This ring is the inner half of a robot joint's output bearing and carries a 40 N m tilting moment; 3,000 are needed a year. Measured rearward from its front face, crossed rollers 3.5 mm across and 3.4 mm long run on a 50 mm circle at 9.9 mm, a lip seal runs on a 49 mm diameter at 4.5 mm, and the surrounding ring has a 51 mm bore. A toothed iron ring sits on the front face with a 37.98 mm spigot, 2 mm long, a 38 x 0.6 O-ring at the spigot's root and twelve M3 screws on a 44 mm circle reaching up to 6 mm in, while a thin sleeve, 35.17 mm over its teeth, must pass through from the rear, where its diaphragm ends up 14.3 mm behind the front face.

Rolling contact calls for 100Cr6. The ring is turned from tube, drilled and tapped while soft, induction hardened at the raceway only, then ground.

The raceway is a 90 degree vee with a relief groove 0.7 mm wide at its root, so the wheel can finish both flanks. The twelve M3 holes are drilled 7.5 mm deep, which leaves 1.2 mm of steel between the drill and the raceway.

The bore is 38 mm at the front for the spigot and narrows to 36 mm at the rear. That adds 1 mm of wall behind the raceway, making 4.4 mm, and still lets the toothed sleeve pass with 0.4 mm a side. A length of 13.7 mm keeps the rear face 0.6 mm off the diaphragm.

A recess 39.6 mm across and 0.48 mm deep squeezes the O-ring by a fifth. The front outer edge is chamfered where the seal's lip slides on.

The model, in FreeCAD:

```python
"""Inner ring. The rear face lies at z = 0 and the front face, from which the brief measures, at z = 13.7."""

import math
import FreeCAD as App
import Part
from FreeCAD import Vector

EDGE, FINE_EDGE = 0.4, 0.2
SCREW_D = 3
HEAD_H = 3
TAP_DRILL_D, THREAD_DEPTH, TAP_HOLE_DEPTH, DRILL_POINT = 2.5, 6.5, 7.5, 140
RIM_H = 2.4
BEARING_H = 15.1
INNER_H = 13.7
INNER_D = 49
INNER_BORE = 38
INNER_WAIST, WAIST_H, KNEE_RELIEF = 36, 7, 1.2
ROLLER_D = 3.5
ROLLER_PCD = 50
RACE_Z, RELIEF_W, RELIEF_DEPTH = 5.2, 0.7, 0.1  # RACE_Z counts from the surrounding ring's rear face, 1.4 behind this ring's, so the raceway lies at z = 3.8
VEE = ROLLER_D / math.sqrt(2)
SPIGOT_GROOVE_D = 39.6
SPIGOT_GROOVE_DEPTH = 0.48
INNER_PCD = 44
INNER_HOLES = 12
RIM_Z = HEAD_H
OUTER_Z = RIM_Z + RIM_H
SPLINE_Z = OUTER_Z + BEARING_H
INNER_Z = SPLINE_Z - INNER_H
ROLLER_Z = OUTER_Z + RACE_Z


def polar(radius, angle):
    return radius * math.cos(math.radians(angle)), radius * math.sin(math.radians(angle))


def ring_of(pcd, count, start=0):
    return [polar(pcd / 2, start + 360 * k / count) for k in range(count)]


INNER_PLACES = ring_of(INNER_PCD, INNER_HOLES)


def vee_outline(land_r, z, way):
    """A 90 degree raceway with its relief groove, from the rear up; way is 1 in the outer ring and -1 in the inner."""
    root = ROLLER_PCD / 2 + way * VEE
    mouth, neck = abs(root - land_r), RELIEF_W / 2
    lower = [(land_r, mouth), (root - way * neck, neck), (root + way * RELIEF_DEPTH, neck)]
    return [(r, z - h) for r, h in lower] + [(r, z + h) for r, h in reversed(lower)]


def section(points):
    """Half section for a revolve about z, from (radius, height) corners."""
    corners = [Vector(r, 0, z) for r, z in points]
    return Part.Face(Part.makePolygon(corners + corners[:1]))


def tapped_hole():
    """M3 from z = 0 upward, the thread at its major diameter, with its chamfer and the drill's point."""
    thread, drill = SCREW_D / 2, TAP_DRILL_D / 2
    point = drill / math.tan(math.radians(DRILL_POINT / 2))
    profile = section([(0, 0), (thread + FINE_EDGE, 0), (thread, FINE_EDGE), (thread, THREAD_DEPTH),
                       (drill, THREAD_DEPTH), (drill, TAP_HOLE_DEPTH), (0, TAP_HOLE_DEPTH + point)])
    return profile.revolve(Vector(0, 0, 0), Vector(0, 0, 1), 360)


outside, bore, waist, groove = INNER_D / 2, INNER_BORE / 2, INNER_WAIST / 2, SPIGOT_GROOVE_D / 2
ledge = INNER_H - SPIGOT_GROOVE_DEPTH
profile = section([(waist + KNEE_RELIEF, 0), (outside - FINE_EDGE, 0), (outside, FINE_EDGE), *vee_outline(outside, ROLLER_Z - INNER_Z, -1),
                   (outside, INNER_H - 2 * EDGE), (outside - EDGE, INNER_H), (groove, INNER_H), (groove, ledge), (bore, ledge),
                   (bore, WAIST_H + bore - waist), (waist, WAIST_H), (waist, KNEE_RELIEF)])
ring = profile.revolve(Vector(0, 0, 0), Vector(0, 0, 1), 360)

hole = tapped_hole()
flip = App.Rotation(Vector(1, 0, 0), 180)
holes = [hole.transformed(App.Placement(Vector(x, y, INNER_H), flip).toMatrix()) for x, y in INNER_PLACES]

result = ring.cut(holes)
Part.show(result)
```
